- Wheel centre for a classroom robot car of about 300 g. Datum: the wheel's middle plane, z outward.
- Shaft: 3 mm, 2.5 over its flat. The flat starts at z = -7.5 and the shaft ends at z = 0.77, with a 0.3 mm chamfer. A fixed wall stands at z = -7.2. From 5 mm below the axis down, the car's floor plates have their edges at z = -6.
- Tyre: rubber, 9 mm wide, free bore 36.8 mm, wanting about 2% stretch. A groove in the middle of its bore is 0.65 deep, 2.6 wide at the mouth and 2.0 at the bottom.
- Pupils fix things to the wheel with 4.8 mm building-brick pins and 3 mm screws, three of each.
- Room outward: to z = 10.
- Torque: 0.17 N m when a pupil holds the wheel. Weight: 1.5 N.
- It is pushed on by hand, without a press, and must stay on.
- Quantity: 60,000 a year.

The wheel must grip a shaft yet go on by hand, so the centre has to be a spring. Acetal is springy and moulds well.

The bore is 0.1 mm under the shaft and has no draft, so it grips along 7 mm between the chamfers. A 1 mm slit through the whole nave lets it open. The bore is drawn out 0.1 mm toward the slit, so that the lips don't scrape. Beyond the shaft the hole narrows to 2.2 mm, and this step stops the shaft's end. At 0.17 N m the flat sees about 58 MPa at its peak, which acetal bears for short holds.

The rim is 37.6 mm, 2% over the tyre's bore, with a 0.6 mm bead for the groove. The mould parts at that bead, and the rim and the windows between the spokes draft away from it, so no slide is needed.

Six forked spokes carry three 4.8 mm sockets and three 3 mm holes on a 10.4 mm radius. The spokes are pocketed to keep walls thin. The bosses stand 1.5 mm out of the face.

The 3 mm holes need more room on the inside than the plain spokes give. The spokes end at z = -3.5, 2.5 mm from the floor plates' edges, and an M3 screw's head or nut takes 2.4 mm of that, so with 0.1 mm left it would catch there as the wheel turns. The inner face is therefore sunk 1 mm deeper, to z = -2.5, over a 7 mm circle round each of these three holes. With the screw's head inside and its nut outside, 1.1 mm stays free.

The model, in build123d:

```python
"""Hub. Axis along z, outer face toward +z, parted at z = 0."""

from math import cos, radians, sin, tan
from build123d import *

ON_FLOOR = (Align.CENTER, Align.CENTER, Align.MIN)
HANGING = (Align.CENTER, Align.CENTER, Align.MAX)
SIDES = (1, -1)  # outward, inward
DRAFT = 0.6  # degrees, on the mouldings
SLOPE = tan(radians(DRAFT))
INSIDE_R = 0.4  # inside corners of the mouldings
MOTOR_FACE_X = 36
SHAFT_D = 3
SHAFT_FLAT = 2.5
SHAFT_L = 9.27
TYRE_W = 9
TRACK = 89
RIM_D, RIM_WALL, FORK_PROUD, BOSS_PROUD = 37.6, 2.3, 0.8, 1.5  # forks and bosses stand out of the outer face
SPOKE_SUNK = 1  # in the inner face
BEAD_W = 2.4
BEAD_H = 0.6
BOSS_CIRCLE_R, RIB_T = 10.4, 1.3
SOCKET_D, SOCKET_MOUTH_D, SOCKET_MOUTH_L = 4.8, 6.2, 0.8  # takes a LEGO Technic pin
SOCKET_OD = 8.1
EYE_OD, EYE_D = 5.6, 3
EYE_SEAT_D, EYE_SEAT_DEEP = 7, 1  # in the spokes' inner face, for an M3 screw's head
BOSSES = [(90, SOCKET_OD), (30, EYE_OD)]  # angle of the first of three, and diameter
FORK_ROOT, FORK_TIP, FORK_ON_RIM = 2.4, 4.8, 0.7  # half widths of a spoke, at its boss and at the rim
NAVE_D, NAVE_IN, NAVE_MOUTH_D = 5.8, 6.8, 2.9
SLIT_W, SLIT_ANGLE = 1, 300
NAVE_PRESS, NAVE_RELIEF, NAVE_STOP_D = 0.1, 0.1, 2.2
SHAFT_END = MOTOR_FACE_X + SHAFT_L - TRACK / 2  # from the wheel's middle


def polar(radius, angle):
    return radius * cos(radians(angle)), radius * sin(radians(angle))


def flatted(d, flat):
    """Section of the motor's shaft, its flat toward +y."""
    with BuildSketch() as section:
        Circle(d / 2)
        split(bisect_by=Plane.XZ.offset(d / 2 - flat))
    return section.sketch


def fork(less):
    """Outline of a spoke's fork, from its boss out to the rim."""
    inner = RIM_D / 2 - RIM_WALL
    return [(BOSS_CIRCLE_R, less - FORK_ROOT), (inner + FORK_ON_RIM, less - FORK_TIP), (inner + FORK_ON_RIM, FORK_TIP - less), (BOSS_CIRCLE_R, FORK_ROOT - less)]


def hub_openings():
    """Six windows between the spokes, and a pocket in the fork of each spoke."""
    inner = RIM_D / 2 - RIM_WALL
    with BuildSketch() as pockets:
        with PolarLocations(0, 6, 90):
            Polygon(*fork(RIB_T), align=None)
        Circle(inner - 0.4, mode=Mode.INTERSECT)
    with BuildSketch() as openings:
        Circle(inner)
        Circle(NAVE_D / 2 + 0.1, mode=Mode.SUBTRACT)
        with PolarLocations(0, 6, 90):
            Rectangle(BOSS_CIRCLE_R, RIB_T, align=(Align.MIN, Align.CENTER), mode=Mode.SUBTRACT)
            Polygon(*fork(0), align=None, mode=Mode.SUBTRACT)
        add(pockets.sketch)
        for first, d in BOSSES:
            with PolarLocations(BOSS_CIRCLE_R, 3, first):
                Circle(d / 2, mode=Mode.SUBTRACT)
        fillet(openings.vertices().filter_by(lambda v: Vector(v).length < NAVE_D), 0.7)
        fillet(openings.vertices().filter_by(lambda v: Vector(v).length > inner - 0.5), INSIDE_R)
    return openings.sketch


def widening(opening, depth):
    """The room that a drafted core takes, from z = 0 up."""
    with BuildPart() as room:
        extrude(opening, amount=depth)
        draft(room.faces().filter_by(lambda side: abs(side.normal_at().Z) < 0.1), Plane.XY, -DRAFT)
    return room.part


rim, inner, side = RIM_D / 2, RIM_D / 2 - RIM_WALL, TYRE_W / 2
back, face = side - SPOKE_SUNK, side + BOSS_PROUD
half = [(rim + BEAD_H, 0), (rim + BEAD_H - 0.1, BEAD_W / 2 - 0.3), (rim, BEAD_W / 2), (rim - SLOPE * side, side)]
with BuildPart() as hub:
    with BuildSketch(Plane.XZ):
        Polygon((0, -back), (inner + 0.1, -back), (inner + 0.7, -side), *[(r, -z) for r, z in reversed(half[1:])], *half, (0, side), align=None)
    revolve(axis=Axis.Z)
    with BuildSketch(Plane.XY.offset(side)) as forks:
        with PolarLocations(0, 6, 90):
            Polygon(*fork(0), align=None)
        fillet(forks.vertices().filter_by(lambda v: v.X ** 2 + v.Y ** 2 > inner ** 2), RIB_T)
    extrude(amount=FORK_PROUD)
    with BuildSketch(Plane.XY.offset(side)):
        Circle(BOSS_CIRCLE_R - EYE_D / 2 - 0.5)
        for first, d in BOSSES:
            with PolarLocations(BOSS_CIRCLE_R, 3, first):
                Circle(d / 2)
    extrude(amount=BOSS_PROUD)
    for opening in hub_openings().faces():
        window = widening(opening, face)
        add([window, window.mirror(Plane.XY)], mode=Mode.SUBTRACT)
    with Locations((0, 0, -back)):
        Cone(NAVE_D / 2 - SLOPE * (NAVE_IN - back), NAVE_D / 2, NAVE_IN - back, align=HANGING)
    for s, height in ((1, face), (-1, back)):
        with PolarLocations(BOSS_CIRCLE_R, 3, 90), Locations((0, 0, s * (height - SOCKET_MOUTH_L / 2))):
            Cylinder(SOCKET_MOUTH_D / 2, SOCKET_MOUTH_L, mode=Mode.SUBTRACT)
        for first, d in ((90, SOCKET_D), (30, EYE_D)):
            with PolarLocations(BOSS_CIRCLE_R, 3, first), Locations(Plane((0, 0, 0), z_dir=(0, 0, s))):
                Cone(d / 2, d / 2 + SLOPE * height, height, align=ON_FLOOR, mode=Mode.SUBTRACT)
    with PolarLocations(BOSS_CIRCLE_R, 3, 30), Locations((0, 0, -back)):  # sunk seats keep the screws' heads clear of the car's floor plates
        Cylinder(EYE_SEAT_D / 2, EYE_SEAT_DEEP, align=ON_FLOOR, mode=Mode.SUBTRACT)
    # The bore has no draft: it grips the shaft and its flat over their whole length, and the shaft's end stops on a step
    bore = Pos(0, 0, SHAFT_END) * flatted(SHAFT_D - NAVE_PRESS, SHAFT_FLAT - NAVE_PRESS)
    extrude(bore, amount=-NAVE_IN - SHAFT_END, mode=Mode.SUBTRACT)
    chamfer(hub.faces().sort_by(Axis.Z)[0].inner_wires()[0].edges(), 0.3)
    # It is drawn out toward the slit, so that the slit's lips stand clear of the shaft
    extrude(Pos(*polar(NAVE_RELIEF, SLIT_ANGLE)) * bore, amount=-NAVE_IN - SHAFT_END, mode=Mode.SUBTRACT)
    with Locations((0, 0, SHAFT_END)):
        Cone(NAVE_STOP_D / 2, NAVE_MOUTH_D / 2, face - SHAFT_END, align=ON_FLOOR, mode=Mode.SUBTRACT)
    with BuildSketch() as slit:  # it runs the nave's whole length, so that the nave springs and a hand pushes the wheel on
        Rectangle(NAVE_D / 2 + 1, SLIT_W, rotation=SLIT_ANGLE, align=(Align.MIN, Align.CENTER))
    for s in SIDES:
        extrude(slit.sketch, amount=s * NAVE_IN, taper=-DRAFT, mode=Mode.SUBTRACT)

result = hub.part
```
